Two idlers press a pool robot's track inward beside its drive pulley, so that it wraps the pulley further. Distances y are outward from the centre plane.
- Each turns on a fixed stainless journal of 7.9 mm, free from a 12 mm collar at y = 177.5 to the side plate's boss at y = 195.4.
- Behind the collar a frame boss, 14 mm across, stands out to y = 176 from a wall whose face is at y = 170.
- The track runs from y = 172.5 to 194.5. The idler touches the tips of its lugs, which are 22 mm apart.
- The track's pitch line passes 24.2 mm from the axis, at 10 m/min.
- At a stall the track presses with 260 N.
- Submerged in chlorinated water, never greased. 16,000 a year.

The lugs need support over their full width, but the frame's boss stands in the way on the inner side. So I make the rim as a sleeve, from y = 172 to 195, that reaches back over boss and collar with a clear hollow inside. A 2.5 mm web joins it to a hub that starts just past the collar.

The outside is 30 mm across, plain and without flanges. The bore is 8.1 mm, 0.2 mm over the journal, with a lead-in at each end. Spread over the 16 mm between them, a stall would give 260 / (7.9 × 16) = 2 MPa. But the bore's draft lets a new idler bear only near the middle: on 5 mm there, a stall gives 260 / (7.9 × 5) = 6.6 MPa. Acetal carries that wet and without grease, since at a stall the idler stands still, and the pressure falls as the bore wears in.

For moulding, rim and bore both draft away from the plane y = 185. There the mould parts round the crown and two pins meet in the bore, which leaves the journal riding on a slight waist.

The model, in OpenSCAD:

```openscad
// Guide roller. It turns about Z, and z is the distance y outward from the centre plane.

$fn = 96;

WALL = 2.5;
DRAFT = 0.6;  // degrees, in the bore
TRACK_Y = 172.5;
TRACK_W = 22;
GUIDE_R = 15;
RING_IN = TRACK_Y - 0.5;
RING_OUT = TRACK_Y + TRACK_W + 0.5;
BUSH_PLAY = 0.2;
STUB_D = 8;
STUB_JOURNAL_D = 7.9;
STUB_COLLAR = 177.5;
GUIDE_WEB = 185;

function slope(height, draft = DRAFT) = abs(height) * tan(draft);

// A profile of (radius, z), revolved about Z.
module turned(profile) {
    rotate_extrude()
        polygon(profile);
}

// Profile of a bore on an axle, from the top down; it has two lead-ins, and is drafted both ways from its waist.
function bearing_bore(axle, top, waist, foot) =
    let (r = (axle + BUSH_PLAY) / 2)
    [
        [r + 0.7, top],
        [r + slope(top - waist), top - 0.6],
        [r, waist],
        [r + slope(waist - foot), foot + 0.6],
        [r + 0.7, foot]
    ];

hub = STUB_D / 2 + 2.3;
foot = STUB_COLLAR + 0.2;
web = GUIDE_WEB;

turned(concat(
    [
        [hub, foot],
        [hub + 0.1, web - WALL],
        [GUIDE_R - 2.55, web - WALL],
        [GUIDE_R - 2.3, RING_IN],
        [GUIDE_R - 0.14, RING_IN],
        [GUIDE_R, web],
        [GUIDE_R - 0.11, RING_OUT],
        [GUIDE_R - 2.3, RING_OUT],
        [GUIDE_R - 2.5, web],
        [hub + 0.12, web],
        [hub, RING_OUT]
    ],
    bearing_bore(STUB_JOURNAL_D, RING_OUT, web, foot)
));
```
